A clear upright case protects a motor driver board, and its top carries a stop button that people hit with the palm. Design the side wall; one shape serves left and right. The datum is the back panel's front face and mid-height.

- The case is 203 mm high, and the lid sits 51.6 mm in front of the back panel.
- The back panel, 5 mm thick, has three edge notches, 20.4 mm high and 3 mm deep, at -60, 0 and 60 mm.
- The top and bottom panels, 5 mm thick, lie within the height. Each has a tongue 20 mm wide and 3 mm long, centred 25.8 mm forward.
- A 150 N palm load comes down through the top, at most half to each side wall.
- The drivers give off heat, which must escape. Fingers must stay out.
- Eight a year.

The back panel's notches are 3 mm deep, so a 3 mm wall finishes flush. Clear acrylic keeps the board in view, and a laser cuts the joints and vents together.

Three fingers, 20 mm high and 5 mm long, fill the back panel's thickness. At each end a notch 20.4 mm wide and 5 mm deep takes the neighbour's tongue, with 0.4 mm of play for adhesive. The top's tongue stands on the bottom of its notch, so the palm load doesn't hang on glue: 75 / (20 × 3) = 1.3 MPa. The fingers pass it to the back panel at 75 / (3 × 5 × 3) = 1.7 MPa.

Six upright slots, 60 × 3 mm, give about 1,070 mm² for air. They are too narrow for a finger. The 5 mm bars between them run upright too, in line with the load.

CAD program (CadQuery, mm):

```python
"""Case side."""

import cadquery as cq

SHEET = 5
THIN = 3
SLOT_PLAY = 0.4             # along a tab's cut edges
PCB = 1.6
CASE_H = 203
LOW_STANDOFF = 10
HIGH_STANDOFF = 40
CASE_DEEP = LOW_STANDOFF + PCB + HIGH_STANDOFF
FINGER, FINGER_PITCH = 20, 60
VENT_L, VENT_W, VENT_PITCH = 60, 3, 8

panel = cq.Workplane("XY").box(CASE_DEEP, CASE_H, THIN, centered=(False, True, False))
fingers = (
    cq.Workplane("XY")
    .rarray(1, FINGER_PITCH, 1, 3)
    .rect(2 * SHEET, FINGER)
    .extrude(THIN)
)

middle = cq.Workplane("XY", origin=(CASE_DEEP / 2, 0, 0))
notches = (
    middle
    .rarray(1, CASE_H, 1, 2)
    .rect(FINGER + SLOT_PLAY, 2 * SHEET)
    .extrude(THIN)
)
vents = (
    middle
    .rarray(VENT_PITCH, 1.5 * VENT_L, 3, 2)
    .slot2D(VENT_L, VENT_W, 90)
    .extrude(THIN)
)

result = panel.union(fingers).cut(notches).cut(vents)
```
